A patient lift has a mast that is bolted down on two cross members of steel box tube. This part gives each bolt its thread inside the tube.

- The tube is 63.5 wide and 47.6 high, with 2.5 mm walls. Its top and bottom walls may be holed to suit, up to 25 mm.
- An M10 × 25 screw comes from above, through a 7.9 mm plate that lies flat on the tube. Nothing may stand above the tube's top face.
- With a 120 kg patient standing, the overhang pulls each rear screw upward with about 1.7 kN.
- Tightening the screw must not squeeze the tube.
- The tube can't be reached from inside.
- Indoor use; the part stays in the tube for good.
- 600 a year.

The thread needs more depth than a 2.5 mm wall has, and the pull should reach both walls. So I turn a boss from S235 bar, which welds readily to the tube, and let it run through the tube's full height.

The body is 19.05 across, which leaves 4.5 mm round the M10 thread. Its mouth lies flush with the tube's top, so the screw clamps plate against boss and the tube isn't squeezed. A 1 mm chamfer there gives the weld a groove below the seating face.

At the far end a 12 mm spigot passes through the bottom wall and is welded there. Its shoulder rests on the wall's inside, which sets the height.

The screw reaches 25 − 7.9 = 17 mm into the boss. I thread 25 mm and drill 33, so it never bottoms. The hole is blind, so the spigot's weld can't reach the thread.

The model, in FreeCAD:

```python
"""Mast boss. It is built upside down: the mouth, flush with the tube's top, is at z = 0, and z runs down into the tube."""

import math
import FreeCAD as App
import Part
from FreeCAD import Vector

TUBE_WALL = 2.5
TAP_DRILL = {3: 2.5, 4: 3.3, 5: 4.2, 6: 5, 8: 6.8, 10: 8.5, 12: 10.2}
RAIL_H = 47.625
MAST_BOSS_D = 19.05
BOSS_LENGTH = RAIL_H - TUBE_WALL
BOSS_THREAD = 25
BOSS_DRILLED = 33
BOSS_SPIGOT = 12


def turned(profile):
    """Half the section of a round piece, from (diameter, z) corners."""
    points = [Vector(d / 2, 0, z) for d, z in profile]
    return Part.Face(Part.makePolygon(points + points[:1]))


def blind_thread(d, length, drilled, mouth=0, way=1):
    """Corners of a tapped hole with its drill's point, from the axis to the mouth."""
    core = TAP_DRILL[d]
    point = core / 2 / math.tan(math.radians(59))
    return [(v, mouth + way * z) for v, z in ((0, drilled + point), (core, drilled), (core, length), (d, length), (d, 0))]


def boss_end(d):
    return [(d, BOSS_LENGTH - 1), (d - 2, BOSS_LENGTH), (BOSS_SPIGOT, BOSS_LENGTH), (BOSS_SPIGOT, RAIL_H - 0.3), (BOSS_SPIGOT - 0.6, RAIL_H)]


d = MAST_BOSS_D
thread = 10

section = turned([*blind_thread(thread, BOSS_THREAD, BOSS_DRILLED), (d - 2, 0), (d, 1), *boss_end(d), (0, RAIL_H)])

result = section.revolve(Vector(0, 0, 0), Vector(0, 0, 1), 360)
Part.show(result)
```
